- A diagonal in the welded aluminium truss under a space probe's antenna tower.
- It runs between two level ring faces 400.6 mm apart. Its upper end lies 226.5 mm to the side of its lower end.
- A second brace crosses it a little above halfway, with 17.8 mm between the two axes, and must not touch it.
- Load: up to 1 kN along its length, push or pull, from the tower at launch.
- It goes from air to vacuum within minutes.
- 8 a year.

The crossing brace sets the size. With 17.8 mm between axes, two equal tubes must stay under that across, so I take 16 mm and keep 1.8 mm between them.

The length follows from the faces: the root of 400.6² + 226.5² is 460 mm. With a 1.5 mm wall, a pin-ended tube of that length buckles at 5.8 kN, nearly six times the load. The plain stress is 1,000/68 = 15 MPa, which leaves room for the softening of 6061-T6 beside its welds.

Both ends are sawn at the same slant, 29.5 degrees off square, so that they sit flat on the rings and need no gussets or fittings. Stock tube, two cuts and one hole make the whole part. The hole is a 3 mm vent near one end: welded shut at both ends, the tube would otherwise carry trapped air into vacuum.

The part in build123d (millimetres):

```python
"""Truss brace."""

import math
from build123d import *

TIER = 650
HEIGHT = 3 * TIER
RECESS = 420
CLOSURE_T = 0.6
FRAME_HIGH = HEIGHT - RECESS - CLOSURE_T
VENT = 3
TRUSS_T = 8
SKIN_T = 2
TRUSS_LOW, TRUSS_HIGH = FRAME_HIGH + TRUSS_T, HEIGHT - 2 * SKIN_T - TRUSS_T
BRACE = (16, 1.5)
BRACE_FOOT = (180, -125)
BRACE_HEAD = (126, 95)


def facing(origin, normal, x_dir=None):
    return Location(Plane(origin=origin, x_dir=x_dir, z_dir=normal))


def drill(places, d, depth):
    """Holes that go in along -z of each place."""
    with Locations(*places):
        Cylinder(d / 2, depth, align=(Align.CENTER, Align.CENTER, Align.MAX), mode=Mode.SUBTRACT)


def rod(d, low, high, mode=Mode.ADD):
    with Locations((0, 0, (low + high) / 2)):
        Cylinder(d / 2, high - low, mode=mode)


def make_leaning_tube(d, wall, run, rise):
    """A vented tube that leans between two level faces. It is drawn with its axis on z, from the middle of its lower end, so the level faces are tilted here."""
    length = math.hypot(run, rise)
    up = (-run / length, 0, rise / length)
    with BuildPart() as tube:
        rod(d, -d, length + d)
        rod(d - 2 * wall, -d, length + d, Mode.SUBTRACT)
        split(bisect_by=Plane(origin=(0, 0, 0), z_dir=up), keep=Keep.TOP)
        split(bisect_by=Plane(origin=(0, 0, length), z_dir=up), keep=Keep.BOTTOM)
        drill([facing((0, d / 2, 50), (0, 1, 0))], VENT, d / 2)
    return tube.part


result = make_leaning_tube(*BRACE, math.dist(BRACE_FOOT, BRACE_HEAD), TRUSS_HIGH - TRUSS_LOW)
```
